The inner half of a toy robot's arm is also its shoulder joint. Distances run inboard from its joint with the outer half.

- Bearing in the body: from 10.3 to 20.1 mm, 16.2 mm across at the mouth, narrowing 0.6 degrees a side. Stop arcs at the mouth, radius 10.3 and 2.5 deep, fit lugs 3 mm wide. They stop the forearm 28 degrees above level and 17 below.
- Drive lever: pressed on the end face at 20.3 by a 9 N spring; slips when forced. Hub 1.5 thick, bore 4.9; spring 5.2 inside, 5.5 long when fitted.
- A 2.3 mm axial screw clamps this part to the outer half's boss at 9.8.
- Lamp wires pass through with their plug, 4.25 x 3.2 mm.
- A 1.6 mm jig pin, 5.5 mm off axis, sets lever to arm: lever upright, pin straight above the axis, forearm 7 degrees above level.
- Forearm: 24.6 across, axis 13.5 below; screw 2.3 x 8, 28 ahead, 16.5 below; hand flange 21.6 x 1.2, 42.3 ahead, with a 2.3 mm notch at each side; 3 mm lamp on the forearm's axis, held just behind the flange.
- 200,000 a year.

Wires, screw, spring and bearing all share one axis here, so the axle is hollow. It is 16 mm outside, tapers 0.6 degrees like its bearing, and is moulded in one with the ABS arm shell.

Its end wall is 1.5 mm thick and is the face that the lever rubs on. A curved window in it, 3.9 mm wide, passes the plug, and a 1.6 mm hole takes the jig's pin.

From the wall a 4.7 mm spigot stands out 7 mm, which is hub plus spring: 1.5 + 5.5. The screw's head stops on the spigot's end, so the spring's force comes from the moulding and not from how hard the screw is driven. Inside, a tube carries that clamping on to the outer half's boss.

Two lugs at the axle's root, 3 mm wide, run in the body's arcs and stop the arm.

The shell is 1.3 mm thick. The forearm screw's head sits in a 5 mm well with a 2 mm floor.

CAD program (FreeCAD, mm):

```python
"""Arm inner left. The origin lies on the shoulder's axis, at the joint with the outer half; inboard is -X.

SHOULDER_X, AXLE_END, AXLE_SEAT and BOSS_END count from the robot's middle, 44.6 inboard of that joint.
"""

import math
import FreeCAD as App
import Part
from FreeCAD import Vector

WALL, SKIN = 1.5, 1.3  # of the mechanism's mouldings, and of the shells
GAP = 0.2  # between mouldings that pass or run on each other
X = Vector(1, 0, 0)
INBOARD = Vector(-1, 0, 0)
AHEAD = Vector(0, -1, 0)
SCREW_CLEAR = 2.6
SCREW_WELL = 5.0
BOSS_D, WELL_D, WELL_FLOOR = 4.6, 7.4, 2
SHOULDER_X = 44.6
BARREL_R = 12.5
BARREL_L = 20
FOREARM_DROP, UPPER_ARM_D = 13.5, 9.5
FOREARM = [(12, 6.3), (20, 9.7), (30, 11.8), (38, 12.3), (45, 12.1)]  # ahead of the shoulder, radius
HAND_R = 10
HAND_FLANGE = 10.8
ARM_MEAN = 7
ARM_SCREW = (28, -16.5)  # ahead of and above the shoulder
AXLE_D, AXLE_END, AXLE_SEAT, LUG_W, LUG_R, LUG_L = 16, 24.3, 34.8, 3, 10.1, 2.5  # the axle runs 10 deep in the body, and two lugs stop it
WIRE_R = 4.55
WIRE_SLOT = 3.9
WIRE_ARC = 40
INDEX_R, INDEX_D = 5.5, 1.6  # a jig's pin through lever and axle sets the one to the other
GRIP_FITTED = 5.5
WRIST = FOREARM[-1][0]
HAND_SEAT = WRIST - 2.7
AXLE_TIP, SPIGOT_L = AXLE_END - SHOULDER_X, WALL + GRIP_FITTED
BOSS_END = SHOULDER_X - BARREL_L / 2 - 0.3


def sin(a):
    return math.sin(math.radians(a))


def cos(a):
    return math.cos(math.radians(a))


def tan(a):
    return math.tan(math.radians(a))


def polar(r, a):
    return r * cos(a), r * sin(a)


def peg(at, way, d, length, draft=0.6):
    """A boss, pin or hole that starts with diameter d and narrows along way (a negative draft widens it)."""
    if draft:
        return Part.makeCone(d / 2, d / 2 - length * tan(draft), length, at, way)
    return Part.makeCylinder(d / 2, length, at, way)


def block(x0, x1, y0, y1, z0, z1):
    return Part.makeBox(x1 - x0, y1 - y0, z1 - z0, Vector(x0, y0, z0))


def revolved(profile, at, axis, angle=360):
    """A solid of revolution from a closed wire."""
    return Part.makeSolid(Part.Face(profile).revolve(at, axis, angle))


def turned(points, at, way):
    """A body of revolution from (radius, height) corners, standing at a point and rising along way."""
    corners = [Vector(r, 0, z) for r, z in points]
    body = revolved(Part.makePolygon(corners + corners[:1]), Vector(0, 0, 0), Vector(0, 0, 1))
    place = App.Placement(at, App.Rotation(Vector(0, 0, 1), way))
    return body.transformed(place.toMatrix())


def nosed(at, way, d, length, draft=0.0):
    """A peg with a lead-in at its tip."""
    tip, r = length - 0.3, d / 2 - length * tan(draft)
    return turned([(0, 0), (d / 2, 0), (r, tip), (r - 0.3, length), (0, length)], at, way)


def arm_body(inset=0.0):
    """The inboard half of shoulder barrel, upper arm and forearm as one solid; the shoulder's axis is X and the forearm points to -Y."""
    r, half = BARREL_R - inset, BARREL_L / 2 - inset
    corners = [(-half, 0), (0, 0), (0, r), (-half + 1.6, r - 0.45), (-half, r - 2)]
    corners = [Vector(x, y, 0) for x, y in corners]
    barrel = revolved(Part.makePolygon(corners + corners[:1]), Vector(0, 0, 0), X)

    # half a disc, drawn out from the shoulder towards the forearm
    way = Vector(0, -19, -FOREARM_DROP).normalize()
    arm_r = UPPER_ARM_D / 2 - inset
    rim = way.cross(X) * arm_r
    half_disc = Part.Wire([
        Part.Arc(rim, INBOARD * arm_r, rim * -1).toShape(),
        Part.LineSegment(rim * -1, rim).toShape(),
    ])
    upper_arm = Part.Face(half_disc).extrude(way * 22)

    # the forearm's profile stands on the joint and turns half round, inboard
    points = [(radius - inset, -ahead) for ahead, radius in FOREARM]
    points[0] = (points[0][0] + inset / 3, points[0][1] - inset)
    rear_r, rear_y = points[0]
    points = [Vector(0, y, radius - FOREARM_DROP) for radius, y in points]
    side = Part.BSplineCurve()
    side.interpolate(points)
    wrist = Vector(0, points[-1].y, -FOREARM_DROP)
    top = Vector(0, rear_y + 2.5, -FOREARM_DROP)
    # the rear end is a dome, 2.5 high
    dome_r = (rear_r ** 2 + 2.5 ** 2) / (2 * 2.5)
    turn = math.degrees(math.atan2(2.5, rear_r))
    middle = Vector(0, top.y - dome_r * (1 - cos(turn)), dome_r * sin(turn) - FOREARM_DROP)
    profile = Part.Wire([
        side.toShape(),
        Part.LineSegment(points[-1], wrist).toShape(),
        Part.LineSegment(wrist, top).toShape(),
        Part.Arc(top, middle, points[0]).toShape(),
    ])
    forearm = revolved(profile, Vector(0, 0, -FOREARM_DROP), AHEAD, 180)

    return barrel.fuse(upper_arm).fuse(forearm).removeSplitter()


def arm_half():
    """The left arm's inner half, with the groove for the hand and the bulkhead for its lamp."""
    forearm = Vector(0, 0, -FOREARM_DROP), AHEAD
    room = arm_body(SKIN)
    room = room.cut(turned([(0, HAND_SEAT - 1.4), (2, HAND_SEAT - 1.4), (15, HAND_SEAT - 1.9), (15, 60), (0, 60)], *forearm))
    groove = turned([(0, HAND_SEAT - 2), (1.55, HAND_SEAT - 2), (1.55, HAND_SEAT - 0.4), (HAND_FLANGE + 0.15, HAND_SEAT - 0.05),
        (HAND_FLANGE + 0.15, HAND_SEAT + 1.3), (HAND_R + 0.15, HAND_SEAT + 1.4), (HAND_R + 0.15, WRIST + 1), (0, WRIST + 1)], *forearm)
    half = arm_body().cut(room).cut(groove)
    x, y, z = -HAND_R - 0.85, -HAND_SEAT - 0.6, -FOREARM_DROP
    key = block(x - 0.55, x + 0.55, y - 0.9, y + 0.9, z - 1, z + 1)  # clocks the hand
    return half.fuse(key).removeSplitter()


def on_tip(r, a):
    """A point on the axle's end face, with the angle counted from the arm's mean position."""
    return Vector(AXLE_TIP, *polar(r, a + ARM_MEAN))


def wire_slot():
    """The curved slot for the wire, through the axle's end wall."""
    start, end = -90 - WIRE_ARC / 2, -90 + WIRE_ARC / 2
    inner, outer = WIRE_R - WIRE_SLOT / 2, WIRE_R + WIRE_SLOT / 2
    start_tip = on_tip(WIRE_R, start) + Vector(0, *polar(WIRE_SLOT / 2, start + ARM_MEAN - 90))
    end_tip = on_tip(WIRE_R, end) + Vector(0, *polar(WIRE_SLOT / 2, end + ARM_MEAN + 90))
    outline = Part.Wire([
        Part.Arc(on_tip(outer, start), on_tip(outer, -90), on_tip(outer, end)).toShape(),
        Part.Arc(on_tip(outer, end), end_tip, on_tip(inner, end)).toShape(),
        Part.Arc(on_tip(inner, end), on_tip(inner, -90), on_tip(inner, start)).toShape(),
        Part.Arc(on_tip(inner, start), start_tip, on_tip(outer, start)).toShape(),
    ])
    return Part.Face(outline).extrude(X * WALL)


screw = Vector(0, -ARM_SCREW[0], ARM_SCREW[1])
arm_well = peg(Vector(-WELL_FLOOR, -ARM_SCREW[0], ARM_SCREW[1]), INBOARD, SCREW_WELL, 30, -1)
part = arm_half()
part = part.fuse(peg(screw, INBOARD, WELL_D, 14, -1).common(arm_body(SKIN / 2))).removeSplitter()
part = part.cut(arm_well).cut(peg(screw, INBOARD, SCREW_CLEAR, 3, 0))

# the hollow axle, with the spigot for the lever and its spring
axle = nosed(Vector(-BARREL_L / 2 + 0.5, 0, 0), INBOARD, AXLE_D, -AXLE_TIP - BARREL_L / 2 + 0.5, 0.6)
lugs = block(BOSS_END - LUG_L + 0.4 - SHOULDER_X, 0.5 - BARREL_L / 2, -LUG_W / 2, LUG_W / 2, -11, 11)
lugs = lugs.common(peg(Vector(0, 0, 0), INBOARD, 2 * LUG_R, 20, 0))
part = part.fuse(axle).removeSplitter().fuse(lugs).removeSplitter()
part = part.cut(peg(Vector(AXLE_TIP + WALL, 0, 0), X, AXLE_D - 2 * SKIN - GAP, 13, -0.6))
part = part.fuse(nosed(Vector(AXLE_TIP, 0, 0), INBOARD, BOSS_D + 0.1, SPIGOT_L, 0.6))
part = part.fuse(peg(Vector(AXLE_TIP + WALL, 0, 0), X, BOSS_D + 0.4, AXLE_SEAT - AXLE_END - WALL)).removeSplitter()
part = part.cut(peg(Vector(AXLE_SEAT - SHOULDER_X, 0, 0), INBOARD, SCREW_CLEAR + 0.2, AXLE_SEAT - AXLE_END + SPIGOT_L + 1))
part = part.cut(wire_slot())
part = part.cut(Part.makeCylinder(INDEX_D / 2, WALL, on_tip(INDEX_R, 90), X))

result = part.removeSplitter()
Part.show(result)
```
